This part lines the upper half of a robot's ball head and holds what is fitted there. Datum: ball centre, x to the face, z up.

- Upper shell: 0.8 mm sheet, inside radius 90.2, above z = 0. Lower shell: inside radius 89.2 about z = 4. The halves must screw together below the seam, one way only. Shells scatter by 0.5 mm. The lower one has screw holes at ±42° and ±125°, 7.5° below its own centre, and a notch at the back, 5.6 mm wide and open from the rim down to z = −4.2.
- The upper shell is screwed to this part by an M3 screw at the crown and six 2 mm tapping screws: at ±12°, 31° up, and at ±63° and ±135°, 15° up.
- Six sensor boards, 32 × 15 × 1.6 mm, at ±21°, ±63° and ±105°: fronts at radius 85.5, centres at z = 10. Two 10 mm capsules, 15 mm apart, point outward. Thumbs press them with 30 N. A keeper behind each board takes two 2 mm screws from below, 27 mm apart and 3 mm behind the board's back.
- Two eye stalks lean 15° outward and 3° back. Each has an M14 nut, 17 mm across flats, seated 86.5 mm up its axis.
- Under each stalk hangs a servo: ears' top 56.7 mm up, screws 19.2 mm behind and 8.6 mm before the axis.
- A 3 mm pin, 77.5 mm up, points back 17 mm and turns with the eye. Stop it at 65° each way.
- A sensor bezel with an M14 thread sits 32° to the robot's right and 35° up, a lamp with an M8 thread straight ahead and 20° up. Their nuts bear on this part 86.5 mm from the centre.
- A 7 mm cable loom runs crosswise under the servos' front legs. Its upper tie, 2.5 mm wide, needs a hold 14 mm before the centre and 36 mm up.

So many seats at so many angles, for one robot, call for a single nylon powder print in PA12.

The shells' scatter decides the shape. Ribs 8 mm wide and 2.2 mm thick follow the upper shell 0.5 mm clear of it, and only the screwed bosses reach it. The ribs can then give when the screws draw up.

A ring at the seam reaches 6 mm below it, into the lower shell. Four lugs on it take M3 inserts at ±42° and ±125°, and a key at the back allows only one position. Inside the ring a 3 mm shelf carries the sensor boards, and a post between each pair of capsules stops the board from the front. The shelf has screw holes for whatever backs the boards.

Under each stalk a 29 mm boss has a hexagonal pocket, 17.4 mm across flats, that keeps the nut from turning. Two legs reach down to the servo's ears and leave the pin its room. A curved wall, 10.7 to 14 mm from the stalk's axis, catches the pin at 65°.

The part in CadQuery (millimetres):

```python
"""Head frame. Lines the upper bowl and carries rangers, posts, eye servos and loom."""

import math
import cadquery as cq

TIE_W = 2.5
TIE_T = 1
DOWEL_D = 3
HORN_POCKET = 2
HORN_WEB = 1.5
INSERT_D = 4
PILOT = 1.6
BOWL_T = 0.8
UPPER_R = 91
LOWER_R = 90
LOWER_CENTRE = 4
RANGER_STEP, RANGER_COUNT, RANGER_Z, CAPSULE_D, CAPSULE_PITCH = 42, 6, 10, 10, 15
RANGER_AZS = [RANGER_STEP * (k - (RANGER_COUNT - 1) / 2) for k in range(RANGER_COUNT)]
RANGER_R = 85.5
RANGER_L = 32
RANGER_W = 15
RANGER_T = 1.6
RANGER_PLAY = 0.25
KEEPER_POST = 5
KEEPER_SCREW_X = -3
KEEPER_CLEAR = 2.4
BEZEL_AT = (-32, 35)
LAMP_AT = (0, 20)
FACE_SCREWS = [(-12, 31), (12, 31)]
RING_SCREWS = [(az, 15) for az in (-135, -63, 63, 135)]
SEAM_SCREWS = [(az, -7.5) for az in (-125, -42, 42, 125)]  # under the flange; they line up one way only
SEAM_KEY = (5, 2)
SEAM_KEY_Z = -3.5
SEAM_KEY_R = 91.5
POST_CLEAR = 15
LAMP_CLEAR = 8.8
FRAME_PLAY, RIB_W, RIB_T, FRAME_RING_R, FRAME_RING_FOOT = 0.5, 8, 2.2, 86, -6  # only the frame's clamped seats touch the bowls
NUT_SEAT, NUT_POCKET, POST_SADDLE = 86.5, 17.4, (24, 48)
SHELF_R, SHELF_T, SHELF_ARC, REAR_SHELF_R = 76.5, 3, 138, 83  # a shelf inside the ring carries keepers and seam lugs
LUG_D, LUG_BACK = 8, 82.5
SERVO_LEG_X = (13, 18)  # the eye servos' front legs
HANGER_W, HANGER_BAR, HANGER_Z = 8, (26, 5), (35, 62)  # the loom is tied under these legs
BRIDGE_W, BRIDGE_T = SERVO_LEG_X[1] - SERVO_LEG_X[0], 2  # what a loom tie goes round
SERVO_L = 22.8
SERVO_EAR_T = 2.5
SERVO_PITCH = 27.8
SERVO_AXIS = 6.1
SERVO_UP = 6.8
SERVO_BOSS_H = 4
SPLINE_H = 3
SERVO_MID, SPLINE_TOP = SERVO_AXIS - SERVO_L / 2, SERVO_UP + SERVO_BOSS_H + SPLINE_H
SERVO_HOLES = [SERVO_MID - SERVO_PITCH / 2, SERVO_MID + SERVO_PITCH / 2]
HORN_REACH = 18
HORN_T = 1.5
HORN_TOP = SPLINE_TOP + HORN_T
POST_LEAN, POST_BACK = 15, 3
POST_D = 26
POST_HOLE = 14.4
EYE_STOP, STOP_WALL_R, STOP_WALL_Z = 65, (10.7, 14), 75.5  # there the pin meets a wall of the frame, before the servo's own stop
COUPLING_TOP = 79.5
COUPLING_DEEP = 8.5
COUPLING_H = HORN_POCKET + HORN_WEB + COUPLING_DEEP
EYE_SERVO_Z = COUPLING_TOP - COUPLING_H + HORN_POCKET - HORN_TOP
INSIDE_R, LUG_R = UPPER_R - BOWL_T, LOWER_R - BOWL_T
X, Y, Z = (1, 0, 0), (0, 1, 0), (0, 0, 1)
OUTWARD = (False, True, False)


def leg(hypotenuse, other):
    return math.sqrt(hypotenuse**2 - other**2)


def polar(r, angle, centre=(0, 0)):
    return centre[0] + r * math.cos(math.radians(angle)), centre[1] + r * math.sin(math.radians(angle))


def pos(x, y, z):
    return cq.Location((x, y, z))


def turn(axis, angle):
    return cq.Location((0, 0, 0), axis, angle)


def put(place, body):
    return cq.Workplane(obj=body.val().moved(place))


def rod(place, d, start, length):
    """A cylinder along z of a place."""
    return put(place, cq.Workplane("XY", origin=(0, 0, start)).circle(d / 2).extrude(length))


def radial(az, el, r=0, centre=0):
    """A place on a ball: z points outward, x down the meridian."""
    return pos(0, 0, centre) * turn(Z, az) * turn(Y, 90 - el) * pos(0, 0, r)


def post_place(side):
    """z along the post of the right (-1) or left (1) eye."""
    return turn(Y, -POST_BACK) * turn(X, -side * POST_LEAN)


FRAME_R, SPIGOT_R, OVER = INSIDE_R - FRAME_PLAY, LUG_R - FRAME_PLAY, UPPER_R + 3
FRAME_RING_TOP, RANGER_TOP = RANGER_Z - RANGER_W / 2 - RANGER_PLAY, RANGER_Z + RANGER_W / 2
EYE_SERVO_EARS, POST_BOSS_Z = EYE_SERVO_Z + SERVO_EAR_T, NUT_SEAT - 2.5


def ball(r):
    """A ball with its poles between the ribs and its seam underneath."""
    return put(turn(Z, 30) * turn(Y, 90), cq.Workplane("XY").sphere(r))


KEEPER_SCREWS = [(KEEPER_SCREW_X, side * (RANGER_L - KEEPER_POST) / 2) for side in (-1, 1)]


def keeper_place(az):
    """On the shelf, at the back of a ranger's board: x outward."""
    return turn(Z, az) * pos(RANGER_R - RANGER_T, 0, FRAME_RING_TOP)


def frame_ribs():
    """All that lies clear of the upper bowl: ribs, the rangers' front stops, the servos' legs and the eyes' stop walls.."""
    far, near, ears = SERVO_HOLES[0] + 2.1, SERVO_HOLES[1] - 2.1, EYE_SERVO_EARS
    swept, stop_w, (rear, front) = -HORN_REACH - 1.5, CAPSULE_PITCH - CAPSULE_D - 0.8, SERVO_LEG_X
    # an arch with a saddle under both posts, a rib down the face and a brow across it
    brow_r, start, end = polar(FRAME_R - 1, FACE_SCREWS[1][1] + 1)[0], BEZEL_AT[0], FACE_SCREWS[1][0]
    middle, high = (start + end) / 2, OVER + 1
    arch = (
        cq.Workplane("XY")
        .rect(RIB_W, 2 * OVER + 2)
        .extrude(high)
        .moveTo(-polar(FRAME_R, POST_BACK)[1], 0)
        .rect(*POST_SADDLE)
        .extrude(high)
        .moveTo((OVER + 1) / 2, 0)
        .rect(OVER + 1, RIB_W)
        .extrude(high)
    )
    brow = (
        cq.Workplane("XY")
        .moveTo(*polar(brow_r + 3, start))
        .threePointArc(polar(brow_r + 3, middle), polar(brow_r + 3, end))
        .threePointArc(polar(3, end + 90, polar(brow_r, end)), polar(brow_r - 3, end))
        .threePointArc(polar(brow_r - 3, middle), polar(brow_r - 3, start))
        .threePointArc(polar(3, start - 90, polar(brow_r, start)), polar(brow_r + 3, start))
        .close()
        .extrude(high)
    )
    ribs = arch.union(brow).cut(ball(FRAME_R - RIB_T))
    for az, top in [*[(az, RANGER_TOP) for az in RANGER_AZS], *[(az, polar(RANGER_R, el)[1]) for az, el in RING_SCREWS]]:  # springy posts
        post = cq.Workplane("XY").box(OVER - RANGER_R, stop_w, top - 0.5, centered=OUTWARD)
        ribs = ribs.union(put(turn(Z, az) * pos(RANGER_R, 0, 0.5), post))
    # the servo hangs on two legs, which leave room for horn and pin
    legs = (
        cq.Workplane("XZ")
        .polyline([(swept - 4.5, ears), (far, ears), (far, ears + 8), (swept, ears + 8), (swept, NUT_SEAT - 5.5), (swept + 3.5, NUT_SEAT - 2), (rear, NUT_SEAT - 2),
                   (rear, ears + 8), (near, ears + 8), (near, ears), (front, ears), (front, OVER), (swept - 4.5, OVER)])
        .close()
        .extrude(4, both=True)
    )
    wall_h = POST_BOSS_Z + 1 - STOP_WALL_Z
    gap = (
        cq.Workplane("XY", origin=(0, 0, STOP_WALL_Z))
        .polyline([(0, 0), *[polar(POST_D, 180 + k * EYE_STOP) for k in (-1, 0, 1)]])
        .close()
        .extrude(wall_h)
    )
    wall = cq.Workplane("XY", origin=(0, 0, STOP_WALL_Z)).circle(STOP_WALL_R[1]).circle(STOP_WALL_R[0]).extrude(wall_h).cut(gap)
    pin = cq.Workplane("XY", origin=(-POST_D / 2, 0, STOP_WALL_Z)).rect(POST_D, DOWEL_D).extrude(wall_h)
    for side in (-1, 1):
        wall = wall.cut(put(turn(Z, side * EYE_STOP), pin))
    for side in (-1, 1):
        ribs = ribs.union(put(post_place(side), legs)).union(put(post_place(side), wall))
    return ribs.intersect(ball(FRAME_R))


def frame_seats():
    """Bosses that their screws and nuts draw tight to the upper bowl.."""
    bosses = [*[(post_place(side), POST_D + 3, POST_BOSS_Z) for side in (-1, 1)], (radial(*BEZEL_AT), 22, NUT_SEAT), (radial(*LAMP_AT), 14, NUT_SEAT),
              (pos(0, 0, 0), 9, INSIDE_R - 7), *[(radial(*at), 5.5, INSIDE_R - 9) for at in FACE_SCREWS + RING_SCREWS]]
    return [rod(place, d, start, OVER - start).intersect(ball(INSIDE_R)) for place, d, start in bosses]


def seam_lugs():
    """Each lug is solid with ring and shelf, and stands 0.5 proud of the spigot to seat on the lower bowl.."""
    el = SEAM_SCREWS[0][1]
    rear, middle = polar(LUG_BACK, el, (0, LOWER_CENTRE))
    bowl = cq.Workplane("XY", origin=(0, 0, LOWER_CENTRE)).sphere(LUG_R).rotate((0, 0, 0), (0, 0, 1), 180)
    web = (
        cq.Workplane("XZ")
        .polyline([(SHELF_R + 2, 0), (rear - 0.5, middle + 2), (rear + 1, middle), (FRAME_RING_R + 1, middle), (FRAME_RING_R + 1, 0)])
        .close()
        .extrude(LUG_D / 2 - 0.5, both=True)
    )
    lug = rod(radial(0, el, LUG_BACK, LOWER_CENTRE), LUG_D, 0, 10).intersect(bowl).union(web)
    return [put(turn(Z, az), lug) for az, _ in SEAM_SCREWS]


HANGER = turn(Y, -POST_BACK) * pos(sum(SERVO_LEG_X) / 2, 0, HANGER_Z[0])  # the middle of its foot
TIE_SLOT = (TIE_W + 1, TIE_T + 1)


def loom_hanger():
    """A T between the servos' front legs, with a slot for the loom's upper tie.."""
    high = HANGER_Z[1] - HANGER_Z[0]
    hanger = (
        cq.Workplane("YZ")
        .moveTo(0, high / 2)
        .rect(HANGER_W, high)
        .extrude(BRIDGE_W / 2, both=True)
        .moveTo(0, high - HANGER_BAR[1] / 2)
        .rect(*HANGER_BAR)
        .extrude(BRIDGE_W / 2, both=True)
        .cut(cq.Workplane("YZ").moveTo(0, BRIDGE_T + TIE_SLOT[1] / 2).rect(*TIE_SLOT).extrude(BRIDGE_W, both=True))
    )
    return put(HANGER, hanger)


spigot, under = leg(SPIGOT_R, LOWER_CENTRE - FRAME_RING_FOOT), FRAME_RING_TOP - SHELF_T
frame = (
    cq.Workplane("XZ")
    .moveTo(SHELF_R, FRAME_RING_TOP)
    .lineTo(SPIGOT_R + 0.5, FRAME_RING_TOP)
    .lineTo(SPIGOT_R + 0.5, 0.2)
    .lineTo(SPIGOT_R - 0.1, -0.4)
    .lineTo(spigot + 0.1, FRAME_RING_FOOT + 1)
    .lineTo(spigot - 0.9, FRAME_RING_FOOT)
    .lineTo(FRAME_RING_R, FRAME_RING_FOOT)
    .lineTo(FRAME_RING_R, under - 1.5)
    .threePointArc(polar(1.5, 45, (FRAME_RING_R - 1.5, under - 1.5)), (FRAME_RING_R - 1.5, under))
    .lineTo(SHELF_R, under)
    .close()
    .revolve(360, (0, 0, 0), (0, 1, 0))
    .rotate((0, 0, 0), (0, 0, 1), 160)  # its seam lies at the back, between key and lug
)
# the shelf narrows at the back
frame = frame.cut(
    cq.Workplane("XY")
    .lineTo(*polar(REAR_SHELF_R, SHELF_ARC))
    .threePointArc((-REAR_SHELF_R, 0), polar(REAR_SHELF_R, -SHELF_ARC))
    .close()
    .extrude(2 * SHELF_T, both=True)
)
key = cq.Workplane("XY").box(SEAM_KEY_R - FRAME_RING_R - 1, *SEAM_KEY, centered=OUTWARD)
frame = frame.union(put(turn(Z, 180) * pos(FRAME_RING_R + 1, 0, SEAM_KEY_Z), key))
for body in [frame_ribs(), *frame_seats(), *seam_lugs(), loom_hanger()]:
    frame = frame.union(body)

for at in SEAM_SCREWS:
    frame = frame.cut(rod(radial(*at, LUG_R - 3, LOWER_CENTRE), INSERT_D, -7, 14))
for az in RANGER_AZS:
    for x, y in KEEPER_SCREWS:
        frame = frame.cut(rod(keeper_place(az) * pos(x, y, 0), KEEPER_CLEAR, -SHELF_T - 1, SHELF_T + 1))
for side in (-1, 1):
    # the post's nut is set in here with epoxy
    pocket = cq.Workplane("XY", origin=(0, 0, NUT_SEAT - 4)).polygon(6, NUT_POCKET / math.cos(math.pi / 6)).extrude(4)
    frame = frame.cut(put(post_place(side), pocket))
    for x in SERVO_HOLES:
        frame = frame.cut(rod(post_place(side) * pos(x, 0, EYE_SERVO_EARS), PILOT, 0, 8))
for place, d in [(post_place(-1), POST_HOLE), (post_place(1), POST_HOLE), (radial(*BEZEL_AT), POST_CLEAR), (radial(*LAMP_AT), LAMP_CLEAR), (pos(0, 0, 0), INSERT_D),
                 *[(radial(*at), PILOT) for at in FACE_SCREWS + RING_SCREWS]]:
    frame = frame.cut(rod(place, d, OVER - 14, 14))

result = frame
```
